Two places in a film-stretching carriage have a 30 mm idler pressed against a driven roller, and a hand could be drawn in between; one guard design must serve both, so 400 are needed a year. In the first place a steel wall runs parallel to the idler, 66 mm from its axis, and the gap left beside the idler may be 8 mm at most. In the second, the idler sits between two end plates 515 mm apart on a hinged door, and the guard has to reach at least 40 mm outward from it. No guard may touch a turning idler. Someone leaning on it pushes with 100 N in the middle.

Both places want a straight barrier beside a roller, so a plain flat bar does it: S235, 45 x 3 mm, sawn to 515 mm and welded in. One piece for two places saves a drawing and a stock item.

Width comes from the first place. From the wall to the idler's surface is 66 - 15 = 51 mm, and a 45 mm bar standing on edge from the wall leaves about 6 mm: too little for a hand, enough not to rub. In the second place the same 45 mm covers the reach that is asked for.

Length is the distance between the door's end plates, so the bar is welded to both. Held at its ends, it sees 100 x 515 / 8 = 6.4 N m under a push, or 95 MPa with 67.5 mm³. It bends about 3 mm, but sideways, while its edge faces the idler, so the gap hardly changes.

The part in build123d (millimetres):

```python
"""Nip guard."""

from build123d import *

def pair(half, middle=0):
    return middle - half, middle + half


IDLER_L = 515
NIP_GUARD = (45, 3)


def outline(corners, plane=Plane.XY):
    """A closed sketch through corners (x, y), or (x, y, radius) where they are rounded."""
    with BuildSketch(plane) as sketch:
        Polygon(*[c[:2] for c in corners], align=None)
        for c in corners:
            if len(c) > 2:
                fillet(sketch.vertices().sort_by_distance((c[0], c[1], 0))[0], c[2])
    return sketch.sketch


def span(xs, ys, radius=None):
    """The corners of a rectangle."""
    return [(xs[i], ys[j], radius)[:3 if radius else 2] for i, j in ((0, 0), (1, 0), (1, 1), (0, 1))]


def pad(corners, thickness, plane=Plane.XY, mode=Mode.ADD):
    extrude(outline(corners, plane), amount=thickness, dir=plane.z_dir, mode=mode)


def block(xs, ys, zs, mode=Mode.ADD):
    pad(span(xs, ys), zs[1] - zs[0], Plane.XY.offset(zs[0]), mode)


with BuildPart() as guard:
    block((0, NIP_GUARD[0]), pair(NIP_GUARD[1] / 2), (0, IDLER_L))

result = guard.part
```
